- This part closes the rear of an air cylinder and passes its thrust to a removable mount. Pressure is up to 1.72 MPa, or 1,961 N.
- All positions run back from the tube's end face, on the axis. The outside is 50.8 mm square and the rear face is at 25.4 mm.
- Tube: 38.1 mm bore, 44.45 mm outside, to be centred and sealed.
- Piston: stops 4 mm inside the tube on a 31 mm hub. An 11.1 mm stud stands 1 mm out of it. Air must get past the hub at rest.
- Four tie rods with 6.35 mm threads pass through on a 36.32 mm square.
- Their round nuts, 11.1 mm diameter and 24.7 mm long, seat at 3 mm with 5.5 kN each. They must stand 2.3 mm out of the rear face to carry the mount.
- 1/4-18 NPT port in one side, at 12.7 mm.
- Low mass matters; 1,000 a year are needed.

Milled 6061-T6 keeps the block light, and anodising protects it.

The nuts sit in 11.3 mm holes, 22.4 mm deep, which leave 3 mm floors. Clamping shears a floor at 5,500 / (π × 11.3 × 3) = 52 MPa, which the alloy carries. The floors and the rear face are held to ±0.05 mm, because they decide how far the nuts stand out and so whether the mount clears the cap.

A blind 16 mm pocket, 19 mm deep from the tube's end face, joins the port to the piston and clears the stud. It leaves 6.4 mm of metal behind it.

The tube fits over a 38.0 mm pilot with an O-ring groove. The pilot's end stops the piston. A 24 mm relief and a slot 33 mm long lead air beyond the 31 mm hub, so at worst only the hub's contact ring is without air at the start.

The part in CadQuery (millimetres):

```python
"""Cap. The tube's end face is z = 0 and +Z runs into the tube, so the rear face is at z = -25.4."""

import math
import cadquery as cq

IN = 25.4
BORE = 1.5 * IN
EDGE = 0.4  # edge break
HOLE_LEAD = 0.3  # at the mouths of the corner holes
DRILL_POINT = 118
PORT_PITCH_D, PORT_PITCH, PORT_TAPER = 12.487, IN / 18, 1 / 16
PORT_ANGLE, PORT_FLAT = 60, 0.1  # between the flanks; width of crest and root
PORT_TOOTH = (PORT_PITCH / 2 - PORT_FLAT) / math.tan(math.radians(PORT_ANGLE / 2))
PORT_ROOT_D, PORT_CREST_D = PORT_PITCH_D + PORT_TOOTH, PORT_PITCH_D - PORT_TOOTH  # in the face
PORT_TURNS = 8  # a fitting enters 4 by hand and 3 more by wrench
PORT_MOUTH_D = 14
PORT_BORED = 12.5
PORT_DRILL, PORT_DRILLED = 10.2, 21  # through into the pocket
HELIX_SCALE = 1000  # the helix is drawn this much larger and scaled down, for a finer curve
TUBE_OD = 1.75 * IN
BLOCK = 2 * IN
CAP_L = 1 * IN
TIE_PITCH = 1.43 * IN  # NFPA square pattern
CAP_PORT = CAP_L / 2
PILOT_D, PILOT_L, PILOT_LEAD = BORE - 0.1, 4, 0.3  # centres and seals the tube, and stops the piston
AIR_RELIEF_D, AIR_RELIEF_DEPTH = 24, 0.8  # lets the air reach the piston at rest
AIR_SLOT_L, AIR_SLOT_W = 33, 5  # leads it past the piston's hub to the rim and the cup
PILOT_GROOVE_D, PILOT_GROOVE_AT, PILOT_GROOVE_W = 35.3, 0.6, 2.3  # AS568-028, which seals in the tube's bore
CAP_POCKET_D, CAP_POCKET_DEPTH = 16, 19
TIE_HOLE_D = 6.6
SLEEVE_HOLE_D, SLEEVE_FLOOR = 11.3, 3
TIE_PLACES = [(a * TIE_PITCH / 2, b * TIE_PITCH / 2) for a, b in ((1, 1), (-1, 1), (-1, -1), (1, -1))]


def tan(degrees):
    return math.tan(math.radians(degrees))


def point_length(d, angle=DRILL_POINT):
    return d / 2 / tan(angle / 2)


def half_section(*points):
    """A sketch through (diameter, z) points, to revolve about Z."""
    return cq.Workplane("XZ").polyline([(d / 2, z) for d, z in points]).close()


def groove(d0, d1, z, width):
    """The section of a groove between two diameters."""
    return half_section((d0, z), (d1, z), (d1, z + width), (d0, z + width))


def on_taper(d, depth):
    """What a diameter of the port's thread has narrowed to at this depth."""
    return d - PORT_TAPER * depth


def port_core():
    """The port's countersink and taper bore, as (diameter, z) points."""
    sink = (PORT_MOUTH_D - PORT_CREST_D) / (2 - PORT_TAPER)
    return [(PORT_MOUTH_D, 0), (on_taper(PORT_CREST_D, sink), -sink), (on_taper(PORT_CREST_D, PORT_BORED), -PORT_BORED)]


def pipe_port():
    """What drill, boring bar and threading tool take out below z = 0."""
    depth = PORT_TURNS * PORT_PITCH
    root, flank = on_taper(PORT_ROOT_D, depth), PORT_TOOTH + PORT_FLAT / 2  # the flank runs just past the crest
    half_width = PORT_FLAT / 2 + flank * tan(PORT_ANGLE / 2)
    side = [(root, PORT_FLAT / 2), (root - 2 * flank, half_width), (PORT_DRILL - PORT_TOOTH, half_width)]
    path = cq.Wire.makeHelix(
        HELIX_SCALE * PORT_PITCH,
        HELIX_SCALE * (depth + PORT_PITCH),
        HELIX_SCALE * root / 2,
        center=cq.Vector(0, 0, -HELIX_SCALE * depth),
        angle=math.degrees(math.atan(PORT_TAPER / 2)),
    ).scale(1 / HELIX_SCALE)
    thread = half_section(
        *[(d, z - depth) for d, z in side], *[(d, -z - depth) for d, z in reversed(side)]
    ).sweep(path, isFrenet=True)
    core = half_section(
        (0, 0), *port_core(), (PORT_DRILL, -PORT_BORED), (PORT_DRILL, -PORT_DRILLED),
        (0, -PORT_DRILLED - point_length(PORT_DRILL))
    ).revolve(360, (0, 0, 0), (0, 1, 0))
    return thread.union(core)


def end_block(length, port_at):
    """The block with its pilot, air relief and port. The tube bears on z = 0, and the port faces -Y."""
    pilot = cq.Workplane("XY").circle(PILOT_D / 2).extrude(PILOT_L).faces(">Z").edges().chamfer(PILOT_LEAD)
    pilot_face = cq.Workplane("XY", origin=(0, 0, PILOT_L))
    port_plane = cq.Plane(origin=(0, -BLOCK / 2, -port_at), xDir=(0, 0, 1), normal=(0, -1, 0))
    return (
        cq.Workplane("XY")
        .rect(BLOCK, BLOCK)
        .extrude(-length)
        .edges("|Z")
        .chamfer(EDGE)
        .edges("#Z")
        .chamfer(EDGE)
        .union(pilot)
        .cut(groove(PILOT_GROOVE_D, TUBE_OD, PILOT_GROOVE_AT, PILOT_GROOVE_W).revolve(360, (0, 0, 0), (0, 1, 0)))
        .cut(pilot_face.circle(AIR_RELIEF_D / 2).extrude(-AIR_RELIEF_DEPTH))
        .cut(pilot_face.slot2D(AIR_SLOT_L, AIR_SLOT_W).extrude(-AIR_RELIEF_DEPTH))
        .cut(pipe_port().val().moved(cq.Location(port_plane)))
    )


pocket = (
    cq.Workplane("XY", origin=(0, 0, -CAP_POCKET_DEPTH))
    .circle(CAP_POCKET_D / 2)
    .extrude(CAP_POCKET_DEPTH + PILOT_L)
)
cap = end_block(CAP_L, CAP_PORT).cut(pocket)
cap = (
    cap.copyWorkplane(cq.Workplane("XY"))
    .pushPoints(TIE_PLACES)
    .cskHole(TIE_HOLE_D, TIE_HOLE_D + 2 * HOLE_LEAD, 90, CAP_L)
)
cap = (
    cap.faces("<Z")
    .workplane(origin=(0, 0, 0))
    .pushPoints(TIE_PLACES)
    .cskHole(SLEEVE_HOLE_D, SLEEVE_HOLE_D + 2 * HOLE_LEAD, 90, CAP_L - SLEEVE_FLOOR)
)

result = cap
```
